Radiators are filled from below, and the air has to leave at the top before the oil does. The same plug closes the vent and the drain.

- Socket, measured down from its mouth: recess 27.3 mm across to 4 mm, throat 21.3 mm to 6 mm, G 1/2 thread to 20 mm. The pipe's bore begins at 23 mm, and the newly fitted plug must end before it.
- A PTFE washer, 21.2 × 27 × 3 mm, lies in the recess and is pressed to 2.8 mm. The plug must enclose it from above and inside, with about 1.3 mm of travel left.
- Slackened but still in its thread, the plug must pass air.
- Spanner only; 2 bar; oil at 105 °C; outdoors.
- 12,000 a year.

A spanner needs a hexagon, so the plug is turned from 32 mm hexagon bar. Free-cutting steel suits the threading and drilling, and zinc plating protects it outdoors.

The gland is 27 mm across and 2.5 mm long. It enters the recess by 1.2 mm and closes the washer's top, while a plain neck 3.5 mm long fills its bore. The wider face above stays 1.3 mm off the socket, which is the travel for retightening.

For venting, a 6 mm hole runs up the shank and meets a 2.5 mm cross hole in the relief groove, on the oil side of the washer. Tight, the washer blocks it. Backed off about two turns, the groove rises past the washer and air flows out, with the thread still engaged.

The shank is 21 mm long and ends 22.2 mm below the socket's mouth, short of the pipe's bore; the full retightening travel would bring it 0.5 mm in. About 12 mm of thread engages. A 1.5 mm lead-in helps it start.

The part in build123d (millimetres):

```python
"""Plug, head up. Z = 0 is the gland's underside, 1.2 mm below the socket's mouth when newly fitted."""

from math import radians, tan
from build123d import *

THREAD_D = 20.955
GLAND_D, GLAND_L, NECK_L = 27, 2.5, 3.5
PLUG_AF, PLUG_HEAD, PLUG_COLLAR = 32, 19.5, 6.5
PLUG_FACE_D = 31
PLUG_SHANK, RELIEF_D, RELIEF_W, LEAD_IN = 21, 18, 3, 1.5
BLEED_D, WEEP_D = 6, 2.5  # air leaves through the slackened plug
WEEP_Z = -NECK_L - RELIEF_W / 2

face, gland, thread, relief, bleed = PLUG_FACE_D / 2, GLAND_D / 2, THREAD_D / 2, RELIEF_D / 2, BLEED_D / 2
with BuildPart() as plug:
    with BuildSketch(Plane.XZ):
        Polygon((0, bleed * tan(radians(20))), (bleed, 0), (bleed, -PLUG_SHANK),
                (thread - LEAD_IN, -PLUG_SHANK), (thread, LEAD_IN - PLUG_SHANK), (thread, -NECK_L - RELIEF_W),
                (relief, -NECK_L - RELIEF_W), (relief, -NECK_L), (thread, -NECK_L), (thread, 0),
                (gland, 0), (gland, GLAND_L), (face, GLAND_L), (face, PLUG_COLLAR), (face + 4, PLUG_COLLAR),
                (face + 4, PLUG_HEAD - 4 * tan(radians(30))), (face, PLUG_HEAD), (0, PLUG_HEAD), align=None)
    revolve()
    with BuildSketch():
        RegularPolygon(PLUG_AF / 2, 6, major_radius=False)
    extrude(amount=PLUG_SHANK, both=True, mode=Mode.INTERSECT)
    with BuildSketch(Plane.XZ), Locations((0, WEEP_Z)):
        Circle(WEEP_D / 2)  # on the oil side of the washer
    extrude(amount=relief, mode=Mode.SUBTRACT)

result = plug.part
```
